Two 6004 ball bearings sit on a 20 mm shaft in a robot's shoulder and must keep their distance.

- The facing sides of the bearings are 34 mm apart. A ring of 37 mm bore already holds the outer rings there.
- This part does the same for the inner rings and turns with the shaft.
- An inner ring's face reaches from 20 to 27 mm in diameter. Outside that are balls and seals, which it must not touch.
- It is slid on by hand during assembly.
- Load: up to 200 N along the shaft, when someone leans on the arm.
- The shaft turns at 10 rpm at most.
- 180 a year.

The length does the work: 34 mm, the same as the ring between the outer rings. If the two differed, the shaft would have play along its axis, or the balls would be pushed to one side of their tracks.

The bore is 20.2 mm, so the spacer slides on freely and the bearings alone centre the shaft. At 25 mm outside it bears on the inner ring's face and stays 1 mm inside that face's edge all round. The 37 mm ring around it is 6 mm away.

That leaves a wall of 2.4 mm and 170 mm² of section. 200 N makes little more than 1 MPa, so the metal hardly matters. I turn it from 6061 tube, because it is light and both ends can be faced square. The outer edges have a 0.3 mm chamfer, so no burr holds it off the rings.

The part in CadQuery (millimetres):

```python
"""Bearing spacer."""

import cadquery as cq

MAIN, MAIN_Z = (20, 42, 12), (-22, -68)  # bearings 6004

BEARINGS_APART = MAIN_Z[0] - MAIN_Z[1] - MAIN[2]


def tube(bore, outside, length, edge):
    """A plain ring, with a lead-in on its outer edges."""
    return (
        cq.Workplane("XY")
        .circle(outside / 2)
        .extrude(length)
        .faces("<Z or >Z")
        .edges()
        .chamfer(edge)
        .cut(cq.Workplane("XY").circle(bore / 2).extrude(length))
    )


result = tube(20.2, 25, BEARINGS_APART, 0.3)
```
